A drone's 6 kg battery lies on its plastic spray tank. Design the tray between them. The pack is changed by hand at each refill, sliding in from behind. At full thrust it presses with about 2.4 times its weight while the tank is full, and 4.2 times when the tank is empty.

Datum: the tank's centre, on its flat top, +y to the rear.

- Battery: 300 long (along y), 190 wide, centred at y = 30. It lies on 1.5 mm rubber strips, and 1.5 mm pads go between its ends and whatever stops it.
- Two 25 mm straps pass round battery and tray at y = ±60; the tank has grooves for them.
- M4 threads in the tank at (±102, ±100). As the plastic shrinks, each may lie 2 mm nearer to or further from the centre.
- Four upright tubes, 7.94 mm in diameter, at (±163, ±57) carry the tank in open slots, and must be kept from slipping out.
- A wall of the tank rises at y = -126.

Spilt chemicals reach it. 300 a year.

Everything here can be cut and bent from one sheet: 5052-H32, 1.52 mm thick, which bends without cracking and, left bare, resists corrosion well. Copper fungicides do pit it, so spills must be rinsed off after each day's work.

The flat part is 222 mm wide, so the screws at x = ±102 stand outside the battery. Their holes are slots of 8 × 4.8 mm that point at the centre. With the M4 screw's own clearance they allow the 2 mm of shrinkage either way.

At each end a lip, 100 mm wide and 14 high, stops the pack. It stands 2 mm from the battery, which leaves 0.5 mm beside the pad. The front lip ends 2.5 mm short of the tank's wall. To change the pack, one lifts it over the rear lip. Left as cut, the sheet's edges could cut a hand, nick the pack's wrap and fray the straps. So all edges that these meet, those of the lips, windows and strap slots among them, are broken by 0.3 mm on both faces while the blank is still flat. The model doesn't show this; a note in the program, at TRAY_EDGE, asks for it.

Four tabs reach out and close round the tubes with 8.2 mm eyes. They keep the tubes in their slots and let all four share a side load.

The straps pass through 4 mm wide slots close beside the pack. Three windows of 130 × 72 mm save about 110 g.

CAD program (CadQuery, mm):

```python
"""Battery tray."""

import math
import cadquery as cq

STRAP_Y = 60
STRAP_W = 25
HANGER_X = 163
HANGER_Y = 57
TRAY_W, TRAY_T, TRAY_CORNER, TRAY_SCREW, TRAY_SLOT_W, TRAY_WINDOW, TRAY_WINDOW_PITCH = 222, 1.52, 12, (102, 100), 4, (130, 72), 95
TRAY_LIP_W, TRAY_LIP_H, TRAY_LIP_CORNER, TRAY_BEND, TRAY_PLAY = 100, 14, 4, 2, 2  # a padded lip stops the battery at each end
TRAY_TAB_W, TRAY_EYE = 20, 8.2  # four tabs close round the hangers: they keep them in the tank's slots, and make all four carry a side load
TRAY_SCREW_SLOT_L, TRAY_SCREW_SLOT_W = 8, 4.8  # the slots point at the tank's middle, and let each insert lie 2 mm nearer or further as the tank shrinks
# the cut edges that a hand, the pack or a strap meets are broken by 0.3, which isn't drawn
BATTERY_W = 190
BATTERY_L, BATTERY_Y = 300, 30  # its length, and its middle's place along y
ENDS = [0, 180]
HANGERS = [(x, y) for x in (-HANGER_X, HANGER_X) for y in (-HANGER_Y, HANGER_Y)]
TRAY_SCREWS = [(u * TRAY_SCREW[0], v * TRAY_SCREW[1]) for u in (-1, 1) for v in (-1, 1)]
STRAP_SLOTS = [(u * (BATTERY_W + TRAY_SLOT_W) / 2, v * STRAP_Y) for u in (-1, 1) for v in (-1, 1)]
TRAY_FLAT_L = BATTERY_L + 2 * (TRAY_PLAY - TRAY_BEND)  # between the bends


def tray_plan():
    """What stays flat."""
    middle = cq.Workplane("XY", origin=(0, BATTERY_Y, 0))
    ends = middle.rect(TRAY_LIP_W, TRAY_FLAT_L).extrude(TRAY_T)
    tabs = (
        cq.Workplane("XY")
        .pushPoints([(0, -HANGER_Y), (0, HANGER_Y)])
        .slot2D(2 * HANGER_X + TRAY_TAB_W, TRAY_TAB_W)
        .extrude(TRAY_T)
    )
    windows = (
        middle.rarray(1, TRAY_WINDOW_PITCH, 1, 3)
        .rect(*TRAY_WINDOW)
        .extrude(TRAY_T)
        .edges("|Z")
        .fillet(TRAY_CORNER)
    )
    strap_slots = (
        cq.Workplane("XY")
        .pushPoints(STRAP_SLOTS)
        .slot2D(STRAP_W + 1 + TRAY_SLOT_W, TRAY_SLOT_W, 90)
        .extrude(TRAY_T)
    )
    eyes = cq.Workplane("XY").pushPoints(HANGERS).circle(TRAY_EYE / 2).extrude(TRAY_T)
    plan = (
        middle.rect(TRAY_W, TRAY_FLAT_L - 4 * TRAY_BEND)
        .extrude(TRAY_T)
        .edges("|Z")
        .fillet(TRAY_CORNER)
        .union(ends)
        .union(tabs)
        .edges("|Z")
        .filter(lambda e: abs(abs(e.Center().x) - TRAY_W / 2) < 0.01 and abs(e.Center().y) < HANGER_Y + TRAY_TAB_W)
        .fillet(TRAY_CORNER)
        .cut(windows)
        .cut(strap_slots)
        .cut(eyes)
    )
    for x, y in TRAY_SCREWS:
        slot = (
            cq.Workplane("XY", origin=(x, y, 0))
            .slot2D(TRAY_SCREW_SLOT_L, TRAY_SCREW_SLOT_W, math.degrees(math.atan2(y, x)))
            .extrude(TRAY_T)
        )
        plan = plan.cut(slot)
    return plan


def tray_lip():
    """The bend starts at y = 0."""
    r = TRAY_BEND + TRAY_T
    s = math.sqrt(0.5)
    return (
        cq.Workplane("YZ")
        .moveTo(0, TRAY_T)
        .lineTo(0, 0)
        .threePointArc((r * s, r - r * s), (r, r))
        .lineTo(r, TRAY_LIP_H)
        .lineTo(TRAY_BEND, TRAY_LIP_H)
        .lineTo(TRAY_BEND, r)
        .threePointArc((TRAY_BEND * s, r - TRAY_BEND * s), (0, TRAY_T))
        .close()
        .extrude(TRAY_LIP_W / 2, both=True)
        .edges("|Y")
        .edges(">Z")
        .fillet(TRAY_LIP_CORNER)
    )


tray, lip = tray_plan(), tray_lip()
for end in ENDS:
    tray = tray.union(
        lip.translate((0, TRAY_FLAT_L / 2, 0))
        .rotate((0, 0, 0), (0, 0, 1), end)
        .translate((0, BATTERY_Y, 0))
    )

result = tray
```
